Status lamps sit on a circuit board behind a metal port cage, but must be seen at the switch's front. This part brings twelve lights forward over the cage, as one piece.

Datum: cage centre (x), front face (y), board face (z); mm.
- LEDs, 1 high, shine upward at y62. Each of three ports (x-19/0/19) has four, 2.05 and 6.15 either side of its middle.
- Front panel: back face y0.91, a 1.5 hole for each light at the same x, z13.5.
- Cage: 57.3 wide, 9.4 high, ends at y58.5.
- Board 3.2 thick, with 2.1 holes at x-9.5,y70 and x28.5,y68. The other face is free round them to 1.5 deep.
- Half of the pipes are fitted upside down, under the board.
- Neighbouring parts begin at x±31, but screws reach in to x±29.3 round y16.6 and to x±22.7 from y71.2 on; ceiling at z16.38.
- Near warm electronics: flame class V0.
- No screws, since 32,000 a year are fitted.

Twelve bars in one moulding are placed in a single move. I use clear PC of class V0, injection moulded.

Each bar is 2 x 2 mm with its middle at z = 13.5, in line with the panel's holes, and ends 0.2 mm behind the panel. Over each LED a leg comes down to 1.5 mm above the board. Where leg and bar meet, a 45° face turns the light forward. PC's critical angle is about 39° (index 1.585), so the face reflects without a coating.

Cross webs at y = 6 and y = 50 tie the bars together. They leak a little light between neighbours, which I accept for a single piece. Two short feet at the front rest on the cage's roof. Under the board they carry nothing: there the posts alone hold the front, which sags by about 0.3 mm. A bar overlaps its hole by 0.25 mm all round, so only a sliver of the hole goes dark.

Two posts stand on the board, with studs of 1.9 mm through its holes. Their ends are melted into heads 3.1 mm wide and 1.1 mm high, so no screw is needed. Legs and feet taper by 1°, and the posts taper too, to leave the mould.

CAD program (FreeCAD, mm):

```python
"""Light pipe. Twelve pipes, each with a mirror over its LED; two studs are heat-staked behind the board"""

import math

import FreeCAD as App
import Part
from FreeCAD import Vector

SKIN = 0.91
BOARD_Z, BOARD_T = 18.5, 3.2
BOARD_TOP, BOARD_MID = BOARD_Z + BOARD_T, BOARD_Z + BOARD_T / 2
PORT_PITCH, PORT_H, CAGE_T = 19, 8.8, 0.3
PORT_XS = (-PORT_PITCH, 0, PORT_PITCH)
CAGE_H = PORT_H + 2 * CAGE_T
LAMP_XS = [port + 4.1 * (i - 1.5) for port in PORT_XS for i in range(4)]
LAMP_RISE = 15.1
LED_Y = 62
PIPE, PIPE_POSTS = 2, ((-9.5, 70), (28.5, 68))
STUD = 1.9
STUD_HEAD = (3.1, 1.1)


def block(xs, ys, zs):
    return Part.makeBox(xs[1] - xs[0], ys[1] - ys[0], zs[1] - zs[0], Vector(xs[0], ys[0], zs[0]))


def both(size, middle=0):
    return middle - size / 2, middle + size / 2


def square(size, z):
    low, high = both(size)
    corners = [(low, low), (high, low), (high, high), (low, high), (low, low)]
    return Part.makePolygon([Vector(x, y, z) for x, y in corners])


PIPE_LOW = BOARD_MID + LAMP_RISE - BOARD_TOP - PIPE / 2

top, head, high = PIPE_LOW + PIPE, *STUD_HEAD

pipes = [
    block((LAMP_XS[0], LAMP_XS[-1]), both(PIPE, 6), (PIPE_LOW, top)),
    block((LAMP_XS[0], PIPE_POSTS[1][0] + PIPE / 2), both(PIPE, 50), (PIPE_LOW, top)),
]
profile = [(SKIN + 0.2, PIPE_LOW), (LED_Y + PIPE / 2, PIPE_LOW), (LED_Y + PIPE / 2, PIPE_LOW + 0.4),
           (LED_Y - PIPE / 2 + 0.4, top), (SKIN + 0.2, top), (SKIN + 0.2, PIPE_LOW)]
for x in LAMP_XS:
    outline = Part.makePolygon([Vector(x - PIPE / 2, y, z) for y, z in profile])
    pipes.append(Part.Face(outline).extrude(Vector(PIPE, 0, 0)))

for x, y in PIPE_POSTS:
    pipes.append(block(both(PIPE, x), (50, y + 2.5), (PIPE_LOW, top)))
    pipes.append(Part.makeCylinder(1.7, PIPE, Vector(x, y, PIPE_LOW)))
    pipes.append(Part.makeCone(1.45, 1.7, PIPE_LOW, Vector(x, y, 0)))
    pipes.append(Part.makeCylinder(STUD / 2, BOARD_T, Vector(x, y, -BOARD_T)))
    pipes.append(Part.makeCylinder(head / 2, high, Vector(x, y, -BOARD_T - high)))

for spots, end in (([(x, LED_Y) for x in LAMP_XS], 1.5), ([(s * PORT_PITCH / 2, 6) for s in (-1, 1)], CAGE_H)):
    tip = PIPE - 2 * (PIPE_LOW - end) * math.tan(math.radians(1))
    leg = Part.makeLoft([square(tip, end), square(PIPE, PIPE_LOW)], True, True)
    for x, y in spots:
        pipes.append(leg.translated(Vector(x, y, 0)))

result = pipes[0].multiFuse(pipes[1:]).removeSplitter()
Part.show(result)
```
